Four of these blades slide in the slots of an air motor's rotor and seal its chambers against each other. Take the rotor's axis as datum.

The slots are 2.5 mm wide; their floors lie 4.5 mm from the axis, and the rotor's surface 12.65 mm. The cast-iron bore that the blades sweep is 28 mm in diameter, with its centre 1.3 mm off the axis, so its wall is 12.7 mm away at the nearest and 15.3 mm at the farthest. Flat bronze end walls stand 36 mm apart.

At rest nothing throws the blades out. Starting air comes from a groove in the rear wall, 6.3 to 8.3 mm from the axis, and must get underneath them. Speed is up to 12,000 rpm, pressure 6 bar, lubrication a mist of oil. The blade is the part meant to wear, not the bore; 800 hours is the aim. We need 4,000 a year, and spares.

Speed presses the blade on the bore, so it should be light. In phenolic laminate it weighs 0.66 cm³ x 1.4 = 0.92 g, and at 12,000 rpm it presses with about 0.00092 x 0.0113 x 1,257² = 16 N; steel would press nearly six times as hard. Laminate also runs on an oil mist and wears before iron does.

It is milled from 3 mm sheet to 2.4 mm, which leaves 0.1 mm in the slot; 2.5 mm sheet can come thinner than 2.4 mm. A height of 8 mm leaves 0.2 mm under it at the nearest point of the bore and keeps two thirds in the slot at the farthest. There, 6 bar on the free 2.65 mm bends it with only 2.2 MPa. The length, 35.85 mm, leaves 0.15 mm between the end walls.

The tip is rounded to 1.5 mm radius, because the bore meets it at a changing angle. Both inner corners are cut off by 2.5 mm, so starting air gets underneath. With both ends alike, either may face the groove. Wear life is to be tested.

The model, in FreeCAD:

```python
"""Vane. The tip's centre is the origin, and x points outward."""

import math

import FreeCAD as App
import Part
from FreeCAD import Vector

PLAY = 0.1
CYLINDER_L = 36
SLOT_W = 2.5
VANE_T, VANE_H, VANE_L, VANE_TIP, VANE_CORNER = SLOT_W - PLAY, 8, CYLINDER_L - 0.15, 1.5, 2.5

back = VANE_TIP - VANE_H
y = VANE_T / 2
z = VANE_L / 2
tip_x = math.sqrt(VANE_TIP**2 - y**2)  # where the tip's arc meets the sides

sides = Part.makePolygon([
    Vector(tip_x, y, -z),
    Vector(back, y, -z),
    Vector(back, -y, -z),
    Vector(tip_x, -y, -z),
])
tip = Part.Arc(Vector(tip_x, -y, -z), Vector(VANE_TIP, 0, -z), Vector(tip_x, y, -z)).toShape()
vane = Part.Face(Part.Wire(sides.Edges + [tip])).extrude(Vector(0, 0, VANE_L))

corners = [
    e for e in vane.Edges
    if abs(e.CenterOfMass.x - back) < 0.01 and abs(abs(e.CenterOfMass.z) - z) < 0.01
]
vane = vane.makeChamfer(VANE_CORNER, corners)  # lets starting air under it

result = vane
Part.show(result)
```
